- Lies between a drone's flat top plate and its battery, and stops the battery from sliding under its strap.
- Datum: centre of the plate, x left, y aft.
- Plate: at least 33 mm wide between y = −42 and 24. Between y = −18 and 18 it has four triangular windows, with corners at (±9.8, −13), (±9.8, 13), (±2.5, 0) and at (±8, −18), (0, −6), the last one mirrored fore and aft. Ahead of them is another, with corners at (0, −47) and (±6, −35).
- A button screw stands in the plate at (0, −28), head 5.7 mm across and 1.65 mm high. Four frame screws with the same head stand at (±15.5, ±31). The battery must not rest on any of them.
- Battery: 175 g, 75 mm long, swapped after every flight. A 20 mm strap holds it at y = 10.5.
- Load: 13 N downward in a full-thrust climb.
- Outdoors, 0 to 40 °C, in sun and dust.
- 3,000 a year, and replaced when worn.

The battery needs grip, and a worn pad must peel off and be replaced. That asks for a flat piece with an adhesive back. EPDM rubber grips a battery's wrap and stands sun and weather. A steel-rule die cuts outline and openings in one stroke and costs little at this volume.

The sheet is 2 mm thick, so the 1.65 mm screw head stays 0.35 mm below its surface. An opening 6 mm wide clears the head, with a narrower slot running aft from it. The heads of the four frame screws lie outside the pad and equally far below its surface, and its pointed front clears the forward two.

The pad is 30 mm wide, which leaves 1.5 mm of plate bare on each side and keeps its edges from being peeled up by the strap. It runs from a rounded point at y = −34.2 to a straight edge at y = 21, so the whole width of the strap bears over rubber. Its four windows repeat those of the plate.

The point has a radius of 6 mm, which ends it on the plate, 0.8 mm short of the front window. With a radius of 2 mm it would hang 1.1 mm over that window, where its adhesive holds nothing and the tip can lift.

The model, in FreeCAD:

```python
"""Battery pad."""

import math

import FreeCAD as App
import Part
from FreeCAD import Vector

WINDOW_R = 0.8
PAD_SIDE_WINDOW = [(9.8, -13), (9.8, 13), (2.5, 0)]
PAD_MIDDLE_WINDOW = [(8, -18), (0, -6), (-8, -18)]
ACCESSORY_Y = -28  # a spare screw, whose head lies below the pad's top
PAD_T = 2
PAD_KEYHOLE = [(3, ACCESSORY_Y - 3, 2.9), (3, ACCESSORY_Y + 1.3, 2), (1.5, ACCESSORY_Y + 2.8, 0.5), (1.5, ACCESSORY_Y + 6, 1.4)]
PAD_OUTLINE = [(0, -37, 6), (15, -21, 3), (15, 21, 2)]  # the point is blunt enough to end short of the plate's front window


def outline(corners, radius=0):
    """A face through corners (x, y) or (x, y, radius)."""
    points = [Vector(c[0], c[1], 0) for c in corners]
    arcs = []
    for i, corner in enumerate(corners):
        r = corner[2] if len(corner) > 2 else radius
        point = points[i]
        back = (points[i - 1] - point).normalize()
        ahead = (points[(i + 1) % len(points)] - point).normalize()
        half_angle = back.getAngle(ahead) / 2
        length = r / math.tan(half_angle)
        middle = (back + ahead).normalize() * (r / math.sin(half_angle) - r)
        arcs.append((point + back * length, point + middle, point + ahead * length))

    edges = []
    for i, (start, middle, end) in enumerate(arcs):
        edges.append(Part.Arc(start, middle, end).toShape())
        edges.append(Part.LineSegment(end, arcs[(i + 1) % len(arcs)][0]).toShape())
    return Part.Face(Part.Wire(edges))


def about_y(half):
    """A half outline, mirrored about the y axis."""
    return half + [(-x, *rest) for x, *rest in reversed(half) if x]


def pair(window):
    return [window, [(-x, y) for x, y in reversed(window)]]


PAD_WINDOWS = [*pair(PAD_SIDE_WINDOW), PAD_MIDDLE_WINDOW, [(x, -y) for x, y in reversed(PAD_MIDDLE_WINDOW)]]

up = Vector(0, 0, PAD_T)
pad = outline(about_y(PAD_OUTLINE)).extrude(up)
for window in PAD_WINDOWS:
    pad = pad.cut(outline(window, WINDOW_R).extrude(up))
pad = pad.cut(outline(about_y(PAD_KEYHOLE)).extrude(up))

result = pad
Part.show(result)
```
